Each of the two driven wheels of a 0.4 kg floor robot carries 1.2 N and must pass 60 mN m from its axle to its tyre when the robot is shoved by hand. The 3 mm steel axle, knurled 0.05 mm proud near its ends, ends 20 mm from the middle of the robot's wheel carrier, whose acetal bearing face lies at 13 mm and should have about 0.1 mm of play; the soft tyre is moulded with a 19.2 mm bore, 4 mm wide and 24 mm across, and the wheel turns in an opening in the carrier's floor, 7 mm below the axle, that runs from 13.3 to 20.7 mm. Yearly need: 400,000.

The hub must keep its grip on a steel knurl, so I mould the wheel in acetal, which is stiff and creeps little.

The tyre sits in a groove 20 across. That stretches its 19.2 bore by 4%, so it holds without glue. Flanges of 21.4 stand 0.7 above the groove's floor on both sides and stop the tyre from walking off. They make the wheel 6 wide, which leaves 0.7 on each side in the opening. The groove is an undercut, so the mould needs two slides.

The hub is 6 across and runs inward past the rim to 13.1 from the carrier's middle. This sets the play at the bearing face and lengthens the pressed bore of 2.94 to 6.9 mm. Between hub and rim the wheel is dished on both sides to a 1.5 web, which saves material and cooling time.

The part in FreeCAD (millimetres):

```python
"""Wheel. Dished both sides, with a groove for the tyre.
The origin is the wheel's middle, 17 mm from the carrier's; z runs outward along the axle."""

import FreeCAD as App
import Part
from FreeCAD import Vector

THIN = 1.5  # inner mouldings
SHAFT_D, HUB_D = 3, 6  # spindle and axle
PRESS_FIT = 0.06
PRESS_BORE = SHAFT_D - PRESS_FIT
AXLE_L = 40
END_PLAY = 0.25  # of the axle; crown gear and wheels are pressed on to a gauge
TYRE_W = 4
WHEEL_W, WHEEL_GROOVE_D, WHEEL_FLANGE_D = 6, 20, 21.4
WHEEL_X = (AXLE_L - WHEEL_W) / 2
CHAMBER, CHEEK = (22, 17), 2  # round the crown gear; its end walls are the axle's bearings, and its roof is as thick
HOUSING = (CHAMBER[0] + 2 * CHEEK, CHAMBER[1] + 2 * THIN)


def turned(points):
    """A body of revolution about z from (r, z) corners."""
    corners = [Vector(r, 0, z) for r, z in points]
    section = Part.Face(Part.makePolygon(corners + corners[:1]))
    return Part.makeSolid(section.revolve(Vector(0, 0, 0), Vector(0, 0, 1), 360))


WHEEL_INNER = HOUSING[0] / 2 + END_PLAY / 2 - WHEEL_X  # end of the hub, from the wheel's middle

w, g, rim = WHEEL_W / 2, TYRE_W / 2, WHEEL_GROOVE_D / 2 - 1.3
half = [(HUB_D / 2 + 0.1, THIN / 2), (rim - 0.1, THIN / 2), (rim, w), (WHEEL_FLANGE_D / 2 - 0.3, w), (WHEEL_FLANGE_D / 2, w - 0.3), (WHEEL_FLANGE_D / 2, g + 0.05), (WHEEL_GROOVE_D / 2, g)]
bore, lead_in = PRESS_BORE / 2, 0.25  # the bore is chamfered at both mouths
wheel = turned([
    (bore, w - lead_in), (bore + lead_in, w), (HUB_D / 2, w),
    *half, *[(r, -z) for r, z in half[::-1]],
    (HUB_D / 2, WHEEL_INNER), (bore + lead_in, WHEEL_INNER), (bore, WHEEL_INNER + lead_in),
])

result = wheel
Part.show(result)
```
